A steered wheel unit hangs under a fixed steel plate and turns 90° each way. If its control fails, something solid must catch it at 94°, on either side. Please design that stop. There are two per truck, 240 a year.

Measure from the steering axis and down from the plate's underside. The turning unit has a lug 28 wide that reaches out to radius 178 and lies between 70 and 87 down. Above the lug turns a gear with its tooth tips at radius 153, between 44 and 69 down. From 89 down, the unit's housing sweeps out to radius 168. Stay inside radius 190.

The plate's underside is machined out to radius 150 after the stops are on. The steering can push with 1,000 N m. Dry, with some floor dust.

The stop has to reach past the gear and catch a lug 70 mm down, so it is a short post that takes a sideways blow. A rectangle of 20 mm S355, laser-cut and welded to the plate, does that with no machining.

It stands with its inner face at radius 158. That clears the gear by 5 and the machined seat by 8. It hangs 85 down, so it overlaps the lug by 15 in height and clears the housing below by 4.

I turn its 50 mm width along the direction of the blow. 1,000 N m at radius 160 is 6.25 kN, acting 77.5 below the plate. The lug's flank meets the stop's inner edge 14° out of square, so 6.06 kN runs along the width and 1.51 kN pushes the stop outward. The root sees 6,060 × 77.5 / (20 × 50² / 6) = 56 MPa from the first and 1,510 × 77.5 / (50 × 20² / 6) = 35 MPa from the second. That is 91 MPa at the worst corner, against a yield of 345 MPa. Turned the other way, the same bar would see over 150 MPa.

With half widths of 25 and 14, lug and stop touch 14° apart, so each stop is centred 108° from the lug's straight-ahead position.

CAD program (build123d, mm):

```python
"""Steering stop. x runs outward from its inner face, which stands at radius 158; z points up from the plate's underside."""

from math import sin, tan, acos
from build123d import *

THICK = 20                                         # from the inner face outward
STEER_STOP = (50, 85)
ADD = Mode.ADD
FLATS = {"x": Plane.YZ, "y": Plane.XZ, "z": Plane.XY}
X, Y, Z = Vector(1, 0, 0), Vector(0, 1, 0), Vector(0, 0, 1)
WAYS = {"x": X, "y": Y, "z": Z}


def outline(corners):
    """A closed sketch through corners (u, v) or (u, v, radius)."""
    stops = []
    for before, corner, after in zip(corners[-1:] + corners[:-1], corners, corners[1:] + corners[:1]):
        at, radius = Vector(corner[:2]), corner[2] if len(corner) > 2 else 0
        if radius == "via" or not radius:
            stops.append((at, radius == "via"))
            continue
        back, on = (Vector(before[:2]) - at).normalized(), (Vector(after[:2]) - at).normalized()
        half = acos(back.dot(on)) / 2
        stops += [(at + back * radius / tan(half), False), (at + (back + on).normalized() * radius * (1 / sin(half) - 1), True),
                  (at + on * radius / tan(half), False)]
    with BuildSketch() as sketch:
        edges = []
        for k, (start, on_arc) in enumerate(stops):
            (middle, arc), (end, _) = stops[(k + 1) % len(stops)], stops[(k + 2) % len(stops)]
            if arc:
                edges.append(Edge.make_three_point_arc(start, middle, end))
            elif not on_arc and (middle - start).length > 1e-6:
                edges.append(Edge.make_line(start, middle))
        make_face(edges)
    return sketch.sketch


def oblong(u0, u1, v0, v1, radius=0):
    return [(u0, v0, radius), (u1, v0, radius), (u1, v1, radius), (u0, v1, radius)]


def prism(axis, corners, start, end, mode=ADD):
    """Extrudes an outline along x (drawn in y, z), y (in x, z) or z (in x, y)."""
    extrude(Pos(WAYS[axis] * start) * (FLATS[axis] * outline(corners)), amount=end - start, dir=WAYS[axis], mode=mode)


width, drop = STEER_STOP
with BuildPart() as part:
    prism("x", oblong(-width / 2, width / 2, -drop, 0), 0, THICK)

result = part.part
```
